- End of a lifter's arm: it carries a 335 mm rotation plate with the cup frame and a 600 kg pane.
- Datum: the rotation axis. The rotation plate has six M12 threads, 20 deep, 85 to each side, at heights of −82, 0 and +82.
- In its middle a spindle head, 70 across, stands 12 proud toward the arm.
- The arm's two cheeks are 12 thick with 76 between them, and reach this part from 85 below to 67 above the axis.
- The pane's weight acts 148 ahead of the joint, which pulls about 3 kN on each upper thread. The arm also tilts until the pane hangs face down.
- 200 a year.

This joint has to come apart for service, so the rotation plate is bolted on, while the head plate is welded to the cheeks. It is 15 mm S355, plasma-cut to 220 x 200.

The 72 mm centre hole clears the spindle's head and still fits between the cheeks, so the welds stay whole. At 15 thick the plate sinks the 12 mm head completely.

The bolts lie 35 mm outside the cheeks, where a spanner reaches them. Each upper one bends the plate with 3 kN × 35 mm = 105 N m. A strip 60 mm wide has a modulus of 60 × 15² / 6 = 2,250 mm³ and sees 47 MPa.

The six holes are 13.5, which takes up the scatter of welding. Steel remains for 18 mm above and below the bolts' centres, and 25 beside them.

CAD program (build123d, mm):

```python
"""Head plate."""

from build123d import *

HEAD_T = 15
HEAD_BOLTS = [(u, v) for u in (-85, 85) for v in (-82, 0, 82)]
FREE = {3: 3.4, 4: 4.5, 5: 5.5, 6: 6.6, 8: 9, 10: 11, 12: 13.5, 14: 15.5, 16: 17.5}
Z = Vector(0, 0, 1)


def polygon(*corners):
    """A sketch through corners (x, y) or (x, y, radius)."""
    with BuildSketch(mode=Mode.PRIVATE) as sketch:
        Polygon(*[c[:2] for c in corners], align=None)
        for x, y, radius in (c for c in corners if len(c) == 3):
            fillet(sketch.vertices().sort_by_distance((x, y, 0))[0], radius)
    return sketch.sketch


def rectangle(x0, x1, y0, y1, radius=0):
    return polygon(*((x, y, radius) if radius else (x, y) for x, y in ((x0, y0), (x1, y0), (x1, y1), (x0, y1))))


def plate(sketch, thickness, z=0, mode=Mode.ADD):
    extrude(sketch.moved(Pos(0, 0, z)), thickness, dir=Z, mode=mode)


def block(x0, x1, y0, y1, z0, z1, radius=0, mode=Mode.ADD):
    plate(rectangle(x0, x1, y0, y1, radius), z1 - z0, z0, mode)


def holes(diameter, spots):
    """Through holes along z."""
    with Locations(*spots):
        Hole(diameter / 2)


with BuildPart() as part:
    block(-110, 110, -100, 100, 0, HEAD_T, 5)
    holes(72, [(0, 0)])
    holes(FREE[12], HEAD_BOLTS)

result = part.part
```
